This is the top half of a hand controller (face at height 34 mm, 100,000 a year) that stows a folded quadcopter 57.7 mm across and 25.5 high from its belly up, with blades reaching radius 33.2 near its top and 3.6 mm feet, 5 mm below its belly, at radius 24.2. From that aircraft's axis and the underside, it meets a lower half, 141 x 84 mm centred on y -4.5, at height 17 with six 2 mm screws, and takes stick domes of radius 12.5 pivoting 25 degrees at (±50, 17.5, 21.3), five-key clusters at (±50, -19.3), a slide switch 8.6 x 3.8 x 3.6 at (0, -41.3, 27.7) with its knob, and a lid hinged at y 31, height 33. Below lie two 10.3 mm cells along y -38.9, height 17, and through the rear wall come a phone holder's tenons, 3 x 9 mm at x ±15.9, height 14.4 to 23.4, whose tips push up with 60 N each. Beside them, at x ±18.6 to ±20.2 and up to height 19.6, two latches catch behind that wall. The joint also leaves room for a battery door in the front wall, x -4 to 47 and up to height 24, with a screw tab and nut at x 53, and for a 5 mm wrist strap round a post at (57.6, 30.8). A 3 mm lamp at (0, 32.5) shines up through the hinge.

One ABS moulding does all of this, because every opening can be drawn up or down: the two mould halves meet in the windows and under the hinge, so no slides are needed. Outer walls are 1.8 mm, the well's 1.4 mm.

The well is stepped. Its top is 35 mm in radius for the blades; below height 26 it shrinks to 29.3 mm for the body. A full-width well would run into the cells, which begin 33.7 mm from the axis. The feet pass through 5.8 mm holes in the floor, so the belly carries the aircraft.

Funnels lead down to 20.5 mm holes round the stick domes. Six pegs for the keys and two for the switch are staked with heat, which saves eight screws. The ends of the knob's window stop the knob, so that a thumb can't load the switch. Under the well's back wall, a pad takes the push of each tenon's tip, and ribs above the cells keep them down.

The part in CadQuery (millimetres):

```python
"""Upper housing."""

from math import atan2, cos, degrees, hypot, radians, sin, sqrt
import cadquery as cq

DRAFT = 1.0
RIB_DRAFT = 0.6
ARM_ANGLES = (225, 315, 45, 135)   # front left, front right, rear right, rear left, seen from the front
PIVOT_R, ARM = 23.4, 16.0
FOLD = 107
LENGTH, DEPTH, FACE, MIDDLE_Y = 141.0, 84.0, 34.0, -4.5
CORNER, EDGE, JOINT = 20.0, 5.0, 17.0
WALL, WELL_WALL, CASE_DRAFT = 1.8, 1.4, 1.5
FRONT, REAR = MIDDLE_Y - DEPTH / 2, MIDDLE_Y + DEPTH / 2
WELL_R, WELL_BACK, LEDGE, PIT_R, PIT_FLOOR, FOOT_HOLE = 35.0, 28.9, 26.0, 29.3, 8.0, 5.8
FOLDED = (PIVOT_R + ARM * cos(radians(FOLD)), ARM * sin(radians(FOLD)))
FOLDED_R, FOLDED_AT = hypot(*FOLDED), ARM_ANGLES[0] + degrees(atan2(FOLDED[1], FOLDED[0]))
SCOOP_R, SCOOP_Y, SCOOP = 7.5, -33.8, 3.3
HINGE_Y, HINGE_Z, HINGE_R, HINGE_HALF = 31.0, 33.0, 2.4, 11.0
EAR_W = 4.7
EAR_R = 2.0
EAR_PLAY = 0.15
PIP_D = 1.7
LID_SKIRT = 32.3
CATCHES = (-104, -76)
CATCH_SPAN = 6
CATCH_Z = 27.3
STICK_X = 50.0
STICK_Y = 17.5
POCKET, POCKET_R, POCKET_Z, POCKET_HOLE = (23.0, 25.6), 7.0, 29.5, 20.8
KEYS_X, KEYS_Y, DISH_R, DISH = 50.0, -19.3, 12.3, 0.7
KEY_IN = 5.0
KEY_OUT = 10.8
KEY_GAP = 3.0
KEY_MIDDLE = 3.6
KEY_FOOT = 30.0
KEY_WEB = 1.0
KEY_RING = (14.4, 15.8)
KEY_PEG = 1.6
STAKE_D, STAKE_H = 3.0, 0.7        # head of a peg
STAKE_LENGTH = STAKE_H * (STAKE_D / KEY_PEG)**2
CASE_SCREWS = [(s * x, y) for s in (-1, 1) for x, y in ((30.0, 30.0), (63.4, -1.0), (30.5, -26.9))]
BOSS_D = 4.3
PILOT = 1.6
LAMP_HOLE = 1.4
DOOR_X = (-4.0, 47.0)
DOOR_H = 14.0
DOOR_TAB = 58.6
DOOR_TAB_H = 8.2
DOOR_SCREW_X = 53.0
DOOR_PLAY = 0.15
DOOR_BOSS = FRONT + 3.6
DOOR_NUT_Y = FRONT + 4.8
DOOR_NUT = (2.0, 4.0, 1.6)
AAA_D = 10.3
AAA_Y = -38.9
POWER = (8.6, 3.8, 3.6)
POWER_THROW = 2.0
POWER_Y = -41.3
POWER_Z = 27.7
KNOB_W = 4.0
KNOB_GRIP = (-33.2, -31.2)
KNOB_FLANGE, KNOB_Y, KNOB_Z = 10.0, (-39.15, -38.2, -36.75), (23.3, 24.45, 29.6)   # back of the fork and both faces of the flange; sole, foot and stem
STRAP_POST = (57.6, 30.8)
STRAP_W = 5.0
STRAP_WAY = [STRAP_POST, (63.0, 35.8), (70.0, 40.6), (82.0, 47.0), (94.0, 53.4)]
UPRIGHT_HALF = 20.2
TENON_X, TENON_Z, TENON_END = (14.4, 17.4), (14.4, 23.4), 27.6   # in the controller's frame
LATCH_X = (18.6, UPRIGHT_HALF)
LATCH_TOP = 19.6


def polar(r, angle):
    return r * cos(radians(angle)), r * sin(radians(angle))


def drafted(sketch, z0, z1, angle=DRAFT):
    """The sketch standing on z0 and narrowing toward z1, which may lie above or below."""
    body = cq.Workplane("XY", origin=(0, 0, z0)).placeSketch(sketch).extrude(abs(z1 - z0), taper=angle)
    return body if z1 > z0 else body.mirror("XY", (0, 0, z0))


def pins(places, d, z0, z1, angle=RIB_DRAFT):
    """Round posts or holes, d across at z0."""
    return drafted(cq.Sketch().push(places).circle(d / 2), z0, z1, angle)


def ribs(places, length, width, z0, z1, angle=RIB_DRAFT):
    """Straight ribs or slots, length by width at z0."""
    return drafted(cq.Sketch().push(places).rect(length, width), z0, z1, angle)


def rounded(length, width, r):
    """A rectangle with round corners."""
    return cq.Sketch().rect(length, width).vertices().fillet(r)


def block(x, y, z):
    return cq.Workplane("XY", origin=(min(x), min(y), min(z))).box(abs(x[1] - x[0]), abs(y[1] - y[0]), abs(z[1] - z[0]), centered=False)


def ball(r, centre):
    return cq.Workplane(cq.Plane(centre, (0, 1, 0), (0, 0, 1))).sphere(r)


def turned(*points):
    """A body of revolution about z through (radius, z)."""
    return cq.Workplane("XZ").polyline(points).close().revolve(360, (0, 0, 0), (0, 1, 0))


def sector(r0, r1, a0, a1, z0, z1):
    """Part of a ring."""
    return (
        cq.Workplane("XZ")
        .polyline([(r0, z0), (r1, z0), (r1, z1), (r0, z1)]).close()
        .revolve(a1 - a0, (0, 0, 0), (0, 1, 0))
        .rotate((0, 0, 0), (0, 0, 1), a0)
    )


def at(places, body):
    """The body at each of the places."""
    return cq.Workplane("XY").pushPoints(places).eachpoint(lambda loc: body.val().moved(loc))


STICKS = [(-STICK_X, STICK_Y), (STICK_X, STICK_Y)]
CLUSTERS = [(-KEYS_X, KEYS_Y), (KEYS_X, KEYS_Y)]
KEY_PEGS = [polar(sum(KEY_RING) / 2, a) for a in (55, 215, 305)]   # between the webs, so that the frame springs with every key
STAKES = [(x + u, y + v) for x, y in CLUSTERS for u, v in KEY_PEGS]
FOOT_HOLES = [polar(FOLDED_R, FOLDED_AT + a) for a in (0, 90, 180, 270)]
TENON_MIDDLE = sum(TENON_X) / 2
POWER_BOTTOM = POWER_Z - POWER[2] / 2
POWER_PEGS = [(s * (POWER[0] / 2 + 0.9), POWER_Y) for s in (-1, 1)]
KEY_PAD = KEY_FOOT + KEY_WEB + 0.3
SCOOP_AT = (0, SCOOP_Y, FACE + SCOOP_R - SCOOP)
STRAP_EXIT = cq.Location((*STRAP_POST, 0), (0, 0, degrees(atan2(STRAP_WAY[1][1] - STRAP_POST[1], STRAP_WAY[1][0] - STRAP_POST[0]))))   # x along the strap
TOP_RAILS = ((-46, -14), (8, 44))


def case_half(inset):
    """The housing from its joint to the face; with an inset, the room in it."""
    plan = rounded(LENGTH - 2 * inset, DEPTH - 2 * inset, CORNER - inset).moved(cq.Location((0, MIDDLE_Y, 0)))
    return drafted(plan, JOINT, FACE - inset, CASE_DRAFT).faces(">Z").edges().fillet(EDGE - inset)


def well(wall):
    """The stepped well that takes the folded aircraft, grown by wall."""
    behind = (
        cq.Workplane(cq.Plane((0, WELL_BACK + wall, FACE), (1, 0, 0), (0, cos(radians(RIB_DRAFT)), -sin(radians(RIB_DRAFT)))))
        .rect(200, 200)
        .extrude(50)
    )
    return turned(
        (0, FACE), (WELL_R + wall, FACE), (WELL_R + wall - 0.15, LEDGE - wall), (PIT_R + wall + 0.5, LEDGE - wall), (PIT_R + wall, LEDGE - wall - 0.5),
        (PIT_R + wall - 0.25, PIT_FLOOR - wall + 0.6), (PIT_R + wall - 0.85, PIT_FLOOR - wall), (0, PIT_FLOOR - wall)
    ).cut(behind)


def stick_pocket(wall):
    """The funnel round a stick dome, grown by wall."""
    top = rounded(POCKET[0] + 2 * wall, POCKET[1] + 2 * wall, POCKET_R + wall)
    bottom = rounded(POCKET_HOLE + 2 * wall, POCKET_HOLE + 2 * wall, POCKET_HOLE / 2 + wall - 0.2)
    return (
        cq.Workplane("XY")
        .placeSketch(top.moved(cq.Location((0, 0, FACE - wall / 2))), bottom.moved(cq.Location((0, 0, POCKET_Z - wall))))
        .loft(ruled=True)
    )


def key_shape(grow, z0, z1):
    """The outer key on +x."""
    outer, inner, start = KEY_OUT + grow, KEY_IN - grow, (KEY_GAP / 2 - grow) * sqrt(2)
    x0, x1 = [(start + sqrt(2 * r**2 - start**2)) / 2 for r in (inner, outer)]   # where the slanted sides meet the arcs
    return (
        cq.Workplane("XY", origin=(0, 0, z0))
        .moveTo(x0, start - x0)
        .lineTo(x1, start - x1)
        .threePointArc((outer, 0), (x1, x1 - start))
        .lineTo(x0, x0 - start)
        .threePointArc((inner, 0), (x0, start - x0))
        .close()
        .extrude(z1 - z0)
        .edges("|Z").fillet(max(0.7 + grow, 0.3))
    )


def key_cluster(grow, z0, z1):
    """The five keys of a cluster."""
    keys = cq.Workplane("XY", origin=(0, 0, z0)).circle(KEY_MIDDLE + grow).extrude(z1 - z0)
    key = key_shape(grow, z0, z1)
    for a in (0, 90, 180, 270):
        keys = keys.union(key.rotate((0, 0, 0), (0, 0, 1), a))
    return keys


def door_prism(grow, depth):
    """The battery door's outline, from outside the front wall to depth behind it."""
    door = (
        cq.Workplane("XZ", origin=(sum(DOOR_X) / 2, FRONT - 1, JOINT))
        .placeSketch(rounded(DOOR_X[1] - DOOR_X[0] + 2 * grow, DOOR_H + 2 * grow, 1.0 + grow))
        .extrude(-1 - depth)
    )
    tab = (
        cq.Workplane("XZ", origin=(DOOR_TAB - 10, FRONT - 1, JOINT))
        .slot2D(20 + 2 * grow, DOOR_TAB_H + 2 * grow)
        .extrude(-1 - depth)
    )
    return door.union(tab)


def case_openings():
    """What both housings leave open at their joint: door, the clamp's tenons and latches, strap."""
    part = door_prism(DOOR_PLAY, DOOR_BOSS - FRONT)
    for s in (-1, 1):
        part = part.union(block((s * (TENON_X[0] - 0.05), s * (LATCH_X[1] + 0.05)), (REAR - WALL - 0.6, REAR + 1), (TENON_Z[0], LATCH_TOP + 0.15)))
        part = part.union(ribs([(s * TENON_MIDDLE, REAR - 0.7)], TENON_X[1] - TENON_X[0] + 0.1, 3.4, JOINT, TENON_Z[1] + 0.08, DRAFT))
    for s in (-1, 1):
        part = part.union(ribs([STRAP_EXIT * cq.Location((5, 0, 0))], 5.6, 4.0, JOINT, JOINT + s * (STRAP_W / 2 + 0.2), 2))
    return part


def well_windows():
    """Where the power knob and the lid's catches pass through the wall of the well."""
    half = (KNOB_W + POWER_THROW) / 2 + 0.02   # its ends stop the knob, so that no thumb loads the switch's lever
    part = block((-half, half), (KNOB_Y[2], -WELL_R + 0.4), (KNOB_Z[1] - 0.4, KNOB_Z[2] + 0.15))
    part = part.union(block((-half, half), (KNOB_Y[2], KNOB_GRIP[1] + 0.2), (KNOB_Z[1] - 0.4, LEDGE)))
    for a in CATCHES:
        part = part.union(sector(WELL_R - 0.2, WELL_R + WELL_WALL + 0.3, a - CATCH_SPAN / 2 - 1, a + CATCH_SPAN / 2 + 1, LEDGE - 2, CATCH_Z + 0.18))
    return part


def ear_pockets(wall):
    """Room for the lid's ears, grown by wall."""
    return block(
        (HINGE_HALF - wall, HINGE_HALF + EAR_W + 2 * EAR_PLAY + wall),
        (WELL_BACK - 1, HINGE_Y + EAR_R + 1.4 + wall),
        (HINGE_Z - EAR_R - 0.1 - wall, FACE + 3),
    ).mirror("YZ", union=True)


def upper_housing_blank():
    """As moulded, before its pegs are staked."""
    # all that hangs under the face
    inside = (
        well(WELL_WALL)
        .union(at(STICKS, stick_pocket(WELL_WALL)))
        .union(ball(SCOOP_R + WELL_WALL, SCOOP_AT))
        .union(pins(CLUSTERS, 2 * DISH_R + 1.6, FACE, KEY_PAD))
        .union(ear_pockets(WELL_WALL))
        .union(pins(STAKES, 3.0, FACE, KEY_FOOT + KEY_WEB + 0.5, 0))
        .union(pins(STAKES, KEY_PEG, FACE, KEY_FOOT, 0))
        .union(pins(STAKES, KEY_PEG, KEY_FOOT, KEY_FOOT - STAKE_LENGTH, 1))
        .union(pins(CASE_SCREWS, BOSS_D + 0.3, FACE, JOINT))
    )
    # two rails with ramped ends keep the cells down, and a rib keeps the door's nut in its slot
    for start, end in TOP_RAILS:
        rail = ribs([((start + end) / 2, AAA_Y)], end - start, 1.6, FACE, JOINT + AAA_D / 2 + 0.4)
        inside = inside.union(rail.faces("<Z").edges("|Y").chamfer(2))
    front, back, track = POWER_Y + POWER[1] / 2, POWER_Y - POWER[1] / 2, KNOB_Y[1] - 0.1
    inside = (
        inside
        .union(ribs([(DOOR_SCREW_X, DOOR_NUT_Y + DOOR_NUT[2] / 2)], 3.6, 1.5, FACE, JOINT + 2.75))
        # a rib guides each tenon of the clamp, whose tip bears on a pad under the well's back wall
        .union(ribs([(s * (TENON_X[0] - 0.75), (TENON_END + REAR) / 2 - 0.5) for s in (-1, 1)], 1.8, REAR - TENON_END + 1, FACE, JOINT))
        .union(ribs([(s * TENON_MIDDLE, WELL_BACK + 0.5) for s in (-1, 1)], 4.6, 1.6, LEDGE - 0.5, TENON_Z[1] + 0.08))
        # this rib keeps the strap on its post, and backs the post's tip
        .union(ribs([STRAP_EXIT * cq.Location((4.2, 0, 0))], 5, 1.6, FACE, JOINT + STRAP_W / 2 + 0.2))
        # pocket of the power switch: sides, front lips, a back stop on each side of its terminals, roof, and two pegs that are staked over its case
        .union(ribs([(x, (FRONT + track) / 2) for x, _ in POWER_PEGS], 1.8, track - FRONT, FACE, POWER_BOTTOM, 0.55))
        .union(ribs([(s * POWER[0] / 2, (front + track) / 2) for s in (-1, 1)], 1.6, track - front, FACE, POWER_BOTTOM, 0.55))
        .union(ribs([(s * POWER[0] / 2, (FRONT + back) / 2) for s in (-1, 1)], 1.6, back - FRONT, FACE, POWER_BOTTOM, 0.55))
        .union(ribs([(0, POWER_Y - 0.3)], POWER[0] + 1, 1.5, FACE, POWER_BOTTOM + POWER[2]))
        .union(pins(POWER_PEGS, KEY_PEG, POWER_BOTTOM, POWER_BOTTOM - STAKE_LENGTH, 1))
        # the knob's flange runs between those lips and this flat on the well
        .union(ribs([(0, KNOB_Y[2] + 0.8)], KNOB_FLANGE + POWER_THROW - 0.4, 1.5, FACE, LEDGE - WELL_WALL, 0.55))
        .intersect(case_half(WALL / 2).union(pins([(0, 0)], 2 * WELL_R, JOINT + 1, 0, 0)))
    )

    hinge = (
        cq.Workplane("YZ", origin=(-HINGE_HALF, HINGE_Y, HINGE_Z))
        .circle(HINGE_R - 0.05)
        .extrude(2 * HINGE_HALF)
        .intersect(block((-20, 20), (WELL_BACK, REAR), (HINGE_Z - 0.5, FACE + 3)))
    )
    channel = (
        cq.Workplane("YZ", origin=(-HINGE_HALF, HINGE_Y, HINGE_Z - 3))
        .slot2D(6 + PIP_D + 0.2, PIP_D + 0.2, 90)
        .extrude(2 * HINGE_HALF)
    )
    ramps = (
        cq.Workplane("XZ", origin=(HINGE_HALF, HINGE_Y + PIP_D / 2 + 0.2, HINGE_Z + PIP_D / 2 + 0.55))
        .polyline([(0, 0), (0, 1.2), (-1.1, 1.2)]).close()
        .extrude(PIP_D + 0.4)
        .mirror("YZ", union=True)
    )
    part = (
        case_half(0)
        .cut(case_half(WALL))
        .union(inside)
        .cut(well(0))
        .union(hinge)
        .cut(ear_pockets(0))
        # the hinge block is cored from below; the lid's pips run in the ends of this channel
        .cut(channel)
        # a ramp at each end spreads the lid's ears, until the pips snap in under it
        .cut(ramps)
        .cut(pins([(0, HINGE_Y)], LAMP_HOLE, HINGE_Z, FACE + 3, 0))
    )
    # two ribs carry the shut lid
    for a in (-45, -135):
        part = part.union(ribs([cq.Location((*polar(WELL_R - 0.4, a), 0), (0, 0, a))], 1.9, 1.4, LEDGE - 0.3, LID_SKIRT))
    stick_hole = turned((0, POCKET_Z + 0.5), (POCKET_HOLE / 2 - 0.15, POCKET_Z + 0.5), (POCKET_HOLE / 2 - 0.15, POCKET_Z - 0.2), (POCKET_HOLE / 2 + 0.8, POCKET_Z - 1.5), (0, POCKET_Z - 1.5))
    dish = turned((0, FACE), (DISH_R, FACE), (DISH_R - 1, FACE - DISH), (0, FACE - DISH))
    return (
        part
        .cut(ball(SCOOP_R, SCOOP_AT))
        .cut(well_windows())
        .cut(pins(FOOT_HOLES, FOOT_HOLE, PIT_FLOOR + 1, PIT_FLOOR - 2, 0))
        .cut(at(STICKS, stick_pocket(0)))
        .cut(at(STICKS, stick_hole))
        .cut(at(CLUSTERS, dish))
        .cut(at(CLUSTERS, key_cluster(0.2, KEY_PAD - 0.1, FACE)))
        .cut(pins(CASE_SCREWS, PILOT + 0.07, JOINT, JOINT + 7))
        .cut(case_openings())
    )


def make_upper_housing():
    part = upper_housing_blank()
    # eight pegs are staked with heat, over the frames of the keys and the power switch
    for pegs, z in ((STAKES, KEY_FOOT), (POWER_PEGS, POWER_BOTTOM)):
        part = part.cut(pins(pegs, STAKE_D, z, z - 3, 0))
        part = part.union(pins(pegs, STAKE_D, z, z - STAKE_H, 0))
    return part


result = make_upper_housing()
```
